- The soft grip surface of a slim metal handle, where the palm rests.
- Datum: handle centre, x along, y to the back; z = 0 on the steel plate beneath.
- A metal frame surrounds it: outline 88 x 19.5 mm, skirt inside 0.4 mm from that outline, top sheet from z = 1.1 to 1.5, window edge 3.2 mm in.
- On the plate stand three pin heads, 4 mm across and 0.6 mm high, at (±35, -2) and (0, 5.3), and eight bumps 0.6 mm high with 5.6 mm tops and 45° walls, centred at (±44, 0) and at x = -20, 4.5, 22 with y = ±9.75; the plate's edge cuts them off.
- The frame has a notch 7.2 mm wide, centred on x = 13, from the front to y = -0.9. A folding neck crosses its edge only 0.9 mm above the frame.
- Hot food, grease, washing; it must not peel or lift out.
- Yearly need: 400,000.

Glue holds poorly on soft rubbery plastics and dishwater would find the joint, so the pad is trapped instead. It is moulded in TPE with a flange 1.1 mm thick that fills the space under the frame's top sheet. The frame's rounded inner edge squeezes the flange when it is pressed on.

The middle rises through the window with 0.05 mm clearance and swells to 0.8 mm above the frame, which gives the palm a rounded surface. Round the notch the dome dips to just under the frame's top, because the neck passes there with only 0.9 mm to spare.

The back has round pockets for the pin heads, 4.3 mm across and 0.6 mm deep, and matching recesses for the eight bumps, so the pad lies flat on the plate. All of them open straight backward and the dome faces forward, so a plain two-part mould makes it without slides.

CAD program (FreeCAD, mm):

```python
"""Inlay."""

from math import atan, cos, sin

import FreeCAD as App
import Part
from FreeCAD import Vector

LENGTH, WIDTH, END_R = 88, 19.5, 9
NOTCH_X, NOTCH_W, NOTCH_END, NOTCH_R, MOUTH_R = 13, 7.2, -0.9, 1.2, 2.2
LINER_T = 0.8
SCALE_T = 0.4
SCALE_H = 2.1
BORDER = 3.2
LINER_INSET = SCALE_T + 0.2
DOME = [(0, -0.1), (1, 0.25), (2.8, 0.6), (5, 0.8)]  # inlay: in from the window, above the frame
CLINCH_X = (-20, 4.5, 22)
SEAT_D, SEAT_H = 5.6, 0.6
SEATS = [(s * LENGTH / 2, 0) for s in (1, -1)] + [(x, s * WIDTH / 2) for x in CLINCH_X for s in (1, -1)]
SKIRT_Z = SEAT_H - SCALE_T  # the skirt's lower edge, above the plate's underside
PIVOT_X, PIVOT_Y, ANCHOR_Y = 35, -2, 5.3
RIVETS = [(PIVOT_X, PIVOT_Y), (-PIVOT_X, PIVOT_Y), (0, ANCHOR_Y)]
RIVET_HEAD_D = 4
RIVET_HEAD_H = 0.6
Z_AXIS = Vector(0, 0, 1)


def outline(inset, z=0):
    """The handle's barrel outline, drawn in by inset."""
    centre, r = LENGTH / 2 - END_R, END_R - inset
    lean = 2 * atan((WIDTH / 2 - END_R) / centre)
    x, y = centre + r * sin(lean), r * cos(lean)
    points = [
        Vector(-x, y, z),
        Vector(0, WIDTH / 2 - inset, z),
        Vector(x, y, z),
        Vector(centre + r, 0, z),
        Vector(x, -y, z),
        Vector(0, inset - WIDTH / 2, z),
        Vector(-x, -y, z),
        Vector(-centre - r, 0, z),
        Vector(-x, y, z),
    ]
    return Part.Wire([Part.Arc(*points[i:i + 3]).toShape() for i in (0, 2, 4, 6)])


def notch_outline(grow, z=0):
    """The notch's rounded outline, widened by grow."""
    left, right = NOTCH_X - NOTCH_W / 2 + NOTCH_R, NOTCH_X + NOTCH_W / 2 - NOTCH_R
    back, front = NOTCH_END - NOTCH_R, NOTCH_END - WIDTH + NOTCH_R
    corners = [(right, back, 0), (left, back, 90), (left, front, 180), (right, front, 270)]
    arcs = [Part.makeCircle(NOTCH_R + grow, Vector(x, y, z), Z_AXIS, a, a + 90) for x, y, a in corners]
    edges = []
    for i, arc in enumerate(arcs):
        edges += [Part.makeLine(arcs[i - 1].Vertexes[-1].Point, arc.Vertexes[0].Point), arc]
    return Part.Wire(edges)


def plan(inset, height):
    """The notched outline, standing on z = 0."""
    up = Vector(0, 0, height)
    notch = Part.Face(notch_outline(inset)).extrude(up)
    body = Part.Face(outline(inset)).extrude(up).cut(notch)
    if inset < MOUTH_R:
        upright = [e for e in body.Edges if abs(e.tangentAt(e.FirstParameter).z) > 0.99]
        mouth = sorted(upright, key=lambda e: e.CenterOfMass.y)[:2]
        body = body.makeFillet(MOUTH_R - inset, mouth)
    return body


def embosses(places, top_d, height):
    """Round embosses with walls at 45 degrees, standing on z = 0."""
    cones = []
    for x, y in places:
        cone = Part.makeCone(top_d / 2 + height, top_d / 2, height, Vector(x, y, 0))
        if x < 0:
            cone.rotate(Vector(x, y, 0), Z_AXIS, 180)  # the seam faces away from the part
        cones.append(cone)
    return cones


top = SKIRT_Z + SCALE_H - LINER_T

# the dome falls to the frame round the notch
dip = Part.makeLoft(
    [
        notch_outline(BORDER - 0.1, top + DOME[0][1]),
        notch_outline(2 * BORDER, top + DOME[-1][1] + 0.1),
    ],
    True,
    True,
)

dome = Part.makeLoft([outline(BORDER + inset, top + z) for inset, z in DOME], True, False, False, 8)

rivet_pockets = [Part.makeCylinder(RIVET_HEAD_D / 2 + 0.15, RIVET_HEAD_H, Vector(x, y, 0)) for x, y in RIVETS]

inlay = dome.cut(dip).common(plan(BORDER + 0.05, 2 * SCALE_H))
inlay = inlay.fuse(plan(BORDER + 0.05, top + DOME[0][1])).removeSplitter()
# the flange fills the frame, whose rounded edge pinches it
inlay = inlay.fuse(plan(LINER_INSET, top - SCALE_T)).removeSplitter()
inlay = inlay.cut(rivet_pockets + embosses(SEATS, SEAT_D, SEAT_H))

result = inlay
Part.show(result)
```
